- Rear half of the left upper arm's skin on a reception robot, from shoulder ball to elbow.
- Datum: shoulder axis at the robot's centre line; x outward, y to the rear, z up.
- Styled outer surface (centre x, half width, half depth): z 47: 158, 78, 65; z 0: 159, 101, 80; z −53: 190, 61, 66; z −110: 216, 32, 45; z −230: 217, 24, 31.
- The front half meets it at y 0. It is already bonded to the arm's inner parts.
- The chest ends at x 168, and the arm swings past it.
- Four screws that hold the arm are driven from outside, around the axis on a 40 mm circle. A separate cover closes that opening later, and laps the skin round it from outside.
- Inner parts offer M3 threads behind the skin at x 229, z −125 and x 217, z −248. Their axes meet the outer surface at these points, square to it: the upper one leans about 30° outward from y. The elbow begins at z −258.
- Visitors grip the arm. This half must come off for repair.
- 100 a year.

This is a smooth, open half shell up to 80 mm deep. At 100 a year I vacuum-form it in ABS over a raised tool, trim it and spray it. The sides lean in 2° from the parting so that it leaves the tool. The wall is 2.5 mm, enough for a gripping hand with the inner parts behind it.

Trimming sets the rest. The edge at the seam stops at y 0.5, half of a 1 mm joint. The chest side ends at x 170, 2 mm clear of the chest when the arm swings. The outer side is cut flat at x 250.5, which opens the ball end over the axis for the four arm screws. Alone, this cut would run obliquely through the wall and leave a feather edge, drawn out over about 13 mm at the lower end of the opening, which chips and is sharp to the hand that drives the screws. So the opening is trimmed back to where 1 mm of wall is left, about 4 mm further at that end; the cover still hides it. I ask the front half's designer for the same 1 mm edge, since the hand passes that side too. The lower edge is at z −258, on the elbow.

The front half is bonded, so this one is held by screws alone: two countersunk M3, at the rib and at the elbow. Their seats go about 1.8 mm into the wall, so the heads lie flush under a visitor's hand. The cover over the arm screws laps the ball end, so for repair it comes off first.

The model, in build123d:

```python
"""Left upper arm rear."""

import functools
import math
from bisect import bisect
from itertools import accumulate
from build123d import *

THIN_WALL = 2.5
DRAFT = 2
SEAM = 1
KNEE_Z = 550
WAIST_Z = 1090
BASE_R = 284
SHOULDER_X, SHOULDER_Z, ARM_GAP = 168, 1268, 2
ARM_X, UPPER_ARM, ACCESS_X = 217, 258, 250.5
SPIGOT = 20
ACCESS_EDGE = 1  # the wall left at the edge of the opening over the arm screws
SKIRT = [(5, BASE_R, BASE_R, 2, 0, 0), (100, BASE_R, BASE_R, 2, 0, 0), (128, 274, 281, 2, 0, 0), (155, 263, 272, 2, 0, 0), (185, 247, 255, 2, 0, 0),
         (220, 223, 231, 2.1, 0, 0), (255, 205, 207, 2.2, 0, 0), (295, 198, 179, 2.3, 0, 0), (335, 196, 152, 2.2, 40, 0), (375, 196, 139, 2.1, 86, 0),
         (440, 196, 133, 2.1, 92, 0), (495, 190, 129, 2.1, 90, 0), (534, 186, 127, 2.1, 88, 0), (KNEE_Z, 180, 123, 2.1, 86, 0), (580, 167, 114, 2.1, 80, 0)]
HIP = [(525, 173, 116, 2.1, 83, 0), (KNEE_Z, 176, 118, 2.1, 85, 0), (610, 180, 122, 2.1, 87, 0), (665, 180, 126, 2.1, 87, 0), (730, 180, 128, 2.1, 82, 0), (778, 173, 129, 2.3, 52, 0),
       (825, 165, 131, 2.4, 12, 0), (865, 166, 134, 2.4, 0, 0), (900, 157, 131, 2.4, 0, 0), (936, 133, 123, 2.5, 0, 0), (975, 114, 114, 2.7, 0, 0),
       (1005, 112, 109, 2.9, 0, 0), (1045, 112, 105, 3, 0, 0), (WAIST_Z, 114, 103, 3, 0, 0), (1115, 116, 103, 3, 0, 0)]
CHEST = [(1068, 110, 102, 3.2, 0, 0), (WAIST_Z, 120, 111, 3.2, 0, 0), (1125, 138, 124, 3.2, 0, 0), (1165, 160, 130, 3.1, 0, 0), (1195, 173, 130, 3, 0, 0), (1230, 184, 130, 2.8, 0, 0),
         (SHOULDER_Z, 193, 130, 2.6, 0, 0), (1305, 193, 123, 2.4, 0, 0), (1330, 188, 116, 2.2, 0, 0), (1345, 174, 110, 2, 0, 0), (1351, 142, 106, 2, 0, 0),
         (1354, 116, 104, 2, 0, 0), (1360, 105, 103, 2, 0, 0), (1380, 101, 101, 2, 0, 0)]
UPPER = [(-275, 24, 31, 2.2, 0, ARM_X), (-230, 24, 31, 2.2, 0, ARM_X), (-186, 27, 36, 2.2, 0, ARM_X), (-110, 32, 45, 2.2, 0, 216), (-80, 39, 54, 2.1, 0, 210), (-53, 61, 66, 2, 0, 190),
         (-25, 90, 76, 2, 0, 168), (0, 101, 80, 2, 0, 159), (22, 97, 77, 2, 0, 158), (47, 78, 65, 2, 0, 158), (69, 51, 42, 2, 0, 158), (78, 27, 22, 2, 0, 158), (81, 10, 9, 2, 0, 156)]
FORE = [(-243, 6, 7, 2, 0, 28), (-237, 14, 16, 2, 0, 27), (-221, 24, 27, 2.1, 0, 24), (-189, 38, 41, 2.2, 0, 19), (-144, 49, 51, 2.2, 0, 13),
        (-94, 50, 52, 2.2, 0, 9), (-54, 42, 46, 2.2, 0, 4), (-22, 31, 37, 2.2, 0, 0), (0, 25, 32, 2.2, 0, 0), (15, 23, 30, 2.2, 0, 0)]
VALLEY = 12
LAMP_Z = -142
LAMP_Y = 9
LOOP_D = 12
LOOP_Z = -30
SPINE_T = 10
RIB = 14
UPPER_RIB_Z = -125
FORE_RIB_Z = -105
CLEARANCE = {2.5: 2.9, 3: 3.4, 4: 4.5, 5: 5.5, 6: 6.6}
HEADS = {"ISO4762": {2.5: (4.5, 2.5, 2), 3: (5.5, 3, 2.5), 4: (7, 4, 3), 5: (8.5, 5, 4), 6: (10, 6, 5)},
         "ISO7380": {3: (5.7, 1.65, 2), 4: (7.6, 2.2, 2.5), 5: (9.5, 2.75, 3)},
         "ISO10642": {3: (6.72, 1.86, 2), 4: (8.96, 2.48, 2.5), 5: (11.2, 3.1, 3)},
         "ISO4026": {4: (4, 0, 2), 5: (5, 0, 2.5), 6: (6, 0, 3)}, "TAPPING": {2.2: (4.2, 1.8, 1.5), 2.9: (5.5, 2.4, 2)}}
UP = Vector(0, 0, 1)
FRONT = Vector(0, -1, 0)
BACK = Vector(0, 1, 0)
LEFT = Vector(1, 0, 0)
BELOW = (Align.CENTER, Align.CENTER, Align.MAX)


def through(rows, count):
    """Rows at even steps, on curves that pass through the given ones and never overshoot them."""
    steps = [math.hypot(b[0] - a[0], max(abs(b[1] - a[1]), abs(b[2] - a[2]))) for a, b in zip(rows, rows[1:])]
    rates = [[(v - u) / h for u, v in zip(a, b)] for a, b, h in zip(rows, rows[1:], steps)]
    slopes = [rates[0], *([2 * p * q / (p + q) if p * q > 0 else 0 for p, q in zip(a, b)] for a, b in zip(rates, rates[1:])), rates[-1]]
    out = []
    for i in range(count):
        s, k = i * sum(steps) / (count - 1), 0
        while k < len(steps) - 1 and s > steps[k]:
            s, k = s - steps[k], k + 1
        t, h = s / steps[k], steps[k]
        out.append([(1 + 2 * t) * (1 - t) ** 2 * a + t * (1 - t) ** 2 * h * p + t * t * (3 - 2 * t) * b + t * t * (t - 1) * h * q
                    for a, b, p, q in zip(rows[k], rows[k + 1], slopes[k], slopes[k + 1])])
    return out


def ring(row, count):
    """Evenly spaced points round one row, from +x through +y; both halves lean in from the parting by the draft."""
    z, wide, deep, full, legs, centre = row
    valley = VALLEY * min(legs / VALLEY, 1)
    reach, fine = math.hypot(wide, valley) - legs, []
    for k in range(301):
        x = wide * math.cos((k / 300) ** 1.5 * math.pi / 2)
        y = deep * max(1 - abs((math.hypot(x, valley) - legs) / reach) ** full, 0) ** (1 / full)
        fine.append((x * (1 - math.tan(math.radians(DRAFT)) * y / wide), y))
    run, quarter = [0, *accumulate(math.dist(a, b) for a, b in zip(fine, fine[1:]))], [(wide, 0)]
    for k in range(1, count // 4):
        i = bisect(run, s := run[-1] * k / (count // 4)) - 1
        quarter.append(tuple(a + (b - a) * (s - run[i]) / (run[i + 1] - run[i]) for a, b in zip(fine[i], fine[i + 1])))
    half = [*quarter, (0, fine[-1][1]), *((-x, y) for x, y in quarter[:0:-1])]
    return [Vector(centre + way * x, way * y, z) for way in (1, -1) for x, y in half]


SKINS = {"skirt": (SKIRT, 38, 80), "hip": (HIP, 34, 80), "chest": (CHEST, 42, 48), "upper": (UPPER, 36, 32), "fore": (FORE, 30, 32)}
SECTORS = {"left": 0, "rear": 1, "front": 3}


@functools.cache
def net(skin, by=0):
    """The points of a skin, moved outward by so much; the first and the last row stay level."""
    rows, levels, count = SKINS[skin]
    if not by:
        return [ring(row, count) for row in through(rows, levels)]
    points, out = net(skin), []
    for i, row in enumerate(points):
        below, above = points[max(i - 1, 0)], points[min(i + 1, levels - 1)]
        normals = [(row[(j + 1) % count] - row[j - 1]).cross(above[j] - below[j]).normalized() for j in range(count)]
        if i in (0, levels - 1):
            rise = sum(n.Z for n in normals) / count
            rise = rise if abs(rise) > 0.7 else 0
            normals = [Vector(n.X, n.Y) * ((1 - n.Z * rise) / (1 - n.Z ** 2) if not rise else 1) + Vector(0, 0, rise) for n in normals]
        out.append([p + n * by for p, n in zip(row, normals)])
    return out


def sector(row, side):
    """The curve through a little more than half of a row."""
    count = len(row)
    middle = SECTORS[side] * count // 4
    columns = range(middle - count // 4 - 1, middle + count // 4 + 2)
    ways = [(row[(j + 1) % count] - row[(j - 1) % count]) / 2 for j in (columns[0], columns[-1])]
    return Edge.make_spline([row[j % count] for j in columns], ways, parameters=list(range(len(columns))), scale=False)


@functools.cache
def skin_body(skin, side, by=0):
    """One side of a skin as a solid."""
    curves = [sector(row, side) for row in net(skin, by)]
    return Solid.make_loft([Wire([c, Edge.make_line(c @ 1, c @ 0)]) for c in curves])


def space(x=(-999, 999), y=(-999, 999), z=(-999, 1999)):
    """All that lies between these limits."""
    return Solid.make_box(x[1] - x[0], y[1] - y[0], z[1] - z[0], Plane((x[0], y[0], z[0])))


def half_space(side, **limits):
    return space(y=(-999, -SEAM / 2) if side == "front" else (SEAM / 2, 999), **limits)


@functools.cache
def fine_rows(skin):
    return through(SKINS[skin][0], 400)


def on_skin(skin, start, way, by=0):
    """Where a ray from inside leaves a skin: a place with z along the outward normal and x level."""
    rows = fine_rows(skin)
    heights = [row[0] for row in rows]

    def outside(p):
        k = min(max(bisect(heights, p.Z), 1), len(rows) - 1)
        share = (p.Z - heights[k - 1]) / (heights[k] - heights[k - 1])
        z, wide, deep, full, legs, centre = (a + (b - a) * share for a, b in zip(rows[k - 1], rows[k]))
        valley = min(legs, VALLEY)
        x = (p.X - centre) / (1 - math.tan(math.radians(DRAFT)) * abs(p.Y) / wide)
        return abs((math.hypot(x, valley) - legs) / (math.hypot(wide, valley) - legs)) ** full + abs(p.Y / deep) ** full - 1

    near, far = Vector(start), Vector(start) + Vector(way) * 400
    for _ in range(22):
        middle = (near + far) / 2
        near, far = (near, middle) if outside(middle) > 0 else (middle, far)
    normal = Vector(*(outside(near + step) - outside(near - step) for step in (LEFT, BACK, UP))).normalized()
    return facing(near + normal * by, normal)


def facing(origin, way, across=None):
    """A place whose z points that way."""
    way = Vector(way).normalized()
    return Plane(origin, across or (UP.cross(way) if abs(way.Z) < 0.999 else LEFT), way).location


def drill(places, d, depth):
    """Holes down each place's z, from a little above it."""
    with Locations(*(place * Pos(0, 0, 2) for place in places)):
        Cylinder(d / 2, depth + 2, align=BELOW, mode=Mode.SUBTRACT)


def countersink(places, size, depth):
    """A clearance hole with its 90 degree seat for a flush head."""
    head, shank = HEADS["ISO10642"][size][0] / 2 + 0.1, CLEARANCE[size] / 2
    section = Wire.make_polygon([(0, 0, 1.5), (0, head + 1.5, 1.5), (0, shank, shank - head), (0, shank, -depth), (0, 0, -depth)])
    for place in places:
        add((place * Solid.revolve(Face(section), 360, Axis.Z)).transform_geometry(Matrix()), mode=Mode.SUBTRACT)


def backward(side):
    """The robot's rear, in the frame of that side."""
    return BACK if side == "left" else FRONT


RIB_X = SPINE_T / 2 + RIB / 2


def arm_screws(skin, side):
    """Where a rear half is screwed: to its rib, and to the elbow's spigot."""
    spots = [(ARM_X + RIB_X, 0, UPPER_RIB_Z), (ARM_X, 0, SPIGOT / 2 - UPPER_ARM)] if skin == "upper" else [(RIB_X, 0, FORE_RIB_Z), (0, 0, -SPIGOT / 2)]
    return [on_skin(skin, spot, backward(side)) for spot in spots]


def lamp_place(side):
    return on_skin("fore", (0, LAMP_Y * backward(side).Y, LAMP_Z), LEFT)


def loop_foot(side):
    return on_skin("fore", (0, 0, LOOP_Z), LEFT + backward(side))


def arm_side(side, half):
    """Which side of the skin a half is cut from: the right arm stands turned half round."""
    return half if side == "left" else {"front": "rear", "rear": "front"}[half]


skin = "upper"
side = "left"
half = "rear"

cut = arm_side(side, half)
limits = dict(x=(SHOULDER_X + ARM_GAP, ACCESS_X), z=(-UPPER_ARM, 999)) if skin == "upper" else dict(z=(-999, 0))
with BuildPart() as inside:  # the hollow, from where the flat cut leaves less wall than the edge needs
    add(skin_body(skin, cut, -THIN_WALL))
    add(space(x=(ACCESS_X - ACCESS_EDGE, 999)), mode=Mode.INTERSECT)
opening = inside.faces().filter_by(Axis.X)[0]

with BuildPart() as shell:
    add(skin_body(skin, cut))
    add(half_space(cut, **limits), mode=Mode.INTERSECT)
    add(skin_body(skin, cut, -THIN_WALL), mode=Mode.SUBTRACT)
    extrude(Pos(-ACCESS_EDGE, 0, 0) * opening, 3 * ACCESS_EDGE, dir=LEFT, mode=Mode.SUBTRACT)  # trims the feather edge to a blunt one
    if half == "rear":
        countersink(arm_screws(skin, side), 3, 2 * THIN_WALL)
        if skin == "fore":
            drill([loop_foot(side)], LOOP_D + 0.2, 2 * THIN_WALL)
            drill([lamp_place(side)], 9, 2 * THIN_WALL)

result = shell.part
```
